The left side of an oven's cabinet is a large service opening. One upright closes its rear edge and joins floor to roof. Measure x from the cabinet's left face, y from its front, z from the bench.
- Below: a flat sill, 18 deep, top at z 50. Above: the roof's underside at z 694. The roof's side skirt, x 0 to 1, comes down to z 672 and must be met flush.
- In front: the removable side panel ends at y 522.5 and needs a gap of 1.5. Its edge is folded in by 10, and one must not see past it into the bay.
- Behind: a port panel lies on the plane y 549. Four 4.2 tapping screws hold its left edge, at x 9, z 70, 265, 460 and 655.
- Pipe nuts inside the bay, 30 across flats, are centred at x 35, y 539 to 549.
- No vacuum load reaches it; it bears the port panel and steadies the roof's corner.
- 300 a year.

An upright that frames one opening in front and another behind needs two faces joined by a web, so I bend a channel from 1 mm DC01. It is powder-coated with the welded cabinet.

The web is 25 wide and forms the cabinet's outside between y 524 and 549. The front leg is 18 deep, which is 8 more than the side panel's folded edge, so the gap of 1.5 shows painted steel to an eye that looks in slantwise toward the rear. But the leg runs along the gap and not behind it: looked into squarely, the gap with the leg alone would show the bay over its full 1.5. So a strip of black foam rubber, 6 wide and 3 thick, is glued up the leg's front face after coating, at x 12 to 18 from the sill to z 672. It stands 2 behind the panel's folded edge and reaches y 521, which laps that edge by 1.5 and shuts off the view. A look slantwise toward the front ends on it too, for by x 12 that gets less than 0.5 past the edge. The rear leg is 16 deep. That puts the screws at x 9 near its middle and clears the pipe nuts. Its four pilot holes are 3.3, for 4.2 tapping screws.

Web and rear leg stop at z 672, where the roof's skirt begins. Only the front leg goes on to the roof, set in to x 3 so that it passes behind the skirt. At both ends it turns into a tab, 15 wide and 18 long, which lies flat on the sill or under the roof for spot welds.

The part in FreeCAD (millimetres):

```python
"""Rear post."""

import FreeCAD as App
import Part
from FreeCAD import Vector


def evenly(first, last, count):
    return [first + (last - first) * k / (count - 1) for k in range(count)]


PILOT = {2.2: 1.8, 3.5: 2.7, 4.2: 3.3}  # holes for tapping screws
DEPTH = 550
HEIGHT = 665
FOOT_H = 30
SHEET = 1
BEND_R = 2
EDGE = BEND_R + SHEET
FLOOR, ROOF, BACK = FOOT_H, FOOT_H + HEIGHT, DEPTH - SHEET
LAP = 16  # flanges for spot welds and cover screws
JAMB, LINTEL, SILL, SILL_W = 25, 23, 20, 18  # the frame round the side panel
COVER_INSET = 9
PORT_SCREWS = [(115, FLOOR + COVER_INSET), (115, ROOF - COVER_INSET)] + [(COVER_INSET, z) for z in evenly(70, 655, 4)]
PANEL_Z0 = FLOOR + SILL
X, Y, Z = Vector(1, 0, 0), Vector(0, 1, 0), Vector(0, 0, 1)


def outline(points, radii):
    """Face with square corners rounded to the given radii; the last corner is sharp."""
    edges = []
    last = points[-1]
    for k, (p, r) in enumerate(zip(points, radii)):
        back = (points[k - 1] - p).normalize() * r
        ahead = (points[(k + 1) % len(points)] - p).normalize() * r
        edges.append(Part.LineSegment(last, p + back).toShape())
        if r:
            centre = p + back + ahead
            middle = centre + (p - centre).normalize() * r
            edges.append(Part.Arc(p + back, middle, p + ahead).toShape())
        last = p + ahead
    return Part.Face(Part.Wire(edges))


def bent(path, normal, t=SHEET, r=BEND_R):
    """Section of sheet with square bends of inside radius r. The metal lies to the left of the line through the points."""
    ways = [(b - a).normalize() for a, b in zip(path, path[1:])]
    lefts = [normal.cross(w) * t for w in ways]
    other = [p + a + b for p, a, b in zip(path, [Vector(), *lefts], [*lefts, Vector()])]
    path_r, other_r = [0], [0]
    for a, b in zip(ways, ways[1:]):
        outer, inner = (path_r, other_r) if a.cross(b).dot(normal) > 0 else (other_r, path_r)
        inner.append(r)
        outer.append(r + t)
    path_r.append(0)
    other_r.append(0)
    return outline(path + other[::-1], path_r + other_r[::-1])


jamb = BACK - JAMB

# after coating, a foam strip 6 x 3 is glued up the front leg's face at x 12 to 18, to shut off the view through the panel's gap
z0 = PANEL_Z0 + EDGE
channel = bent(
    [Vector(LAP, BACK, z0), Vector(0, BACK, z0), Vector(0, jamb, z0), Vector(SILL_W, jamb, z0)], Z
).extrude(Z * (ROOF - LINTEL - z0))

web = Part.makeBox(SHEET, JAMB - 2 * EDGE, ROOF - LINTEL - PANEL_Z0, Vector(0, jamb + EDGE, PANEL_Z0))

# tabs for spot welds on the sill and under the top
tabs = bent(
    [
        Vector(EDGE, jamb + SILL_W, ROOF - SHEET),
        Vector(EDGE, jamb, ROOF - SHEET),
        Vector(EDGE, jamb, PANEL_Z0),
        Vector(EDGE, jamb + SILL_W, PANEL_Z0),
    ],
    X,
).extrude(X * (SILL_W - EDGE))

post = channel.multiFuse([web, tabs]).removeSplitter()

holes = [Part.makeCylinder(PILOT[4.2] / 2, SHEET, Vector(x, BACK - SHEET, z), Y) for x, z in PORT_SCREWS]

result = post.cut(Part.makeCompound(holes))
Part.show(result)
```
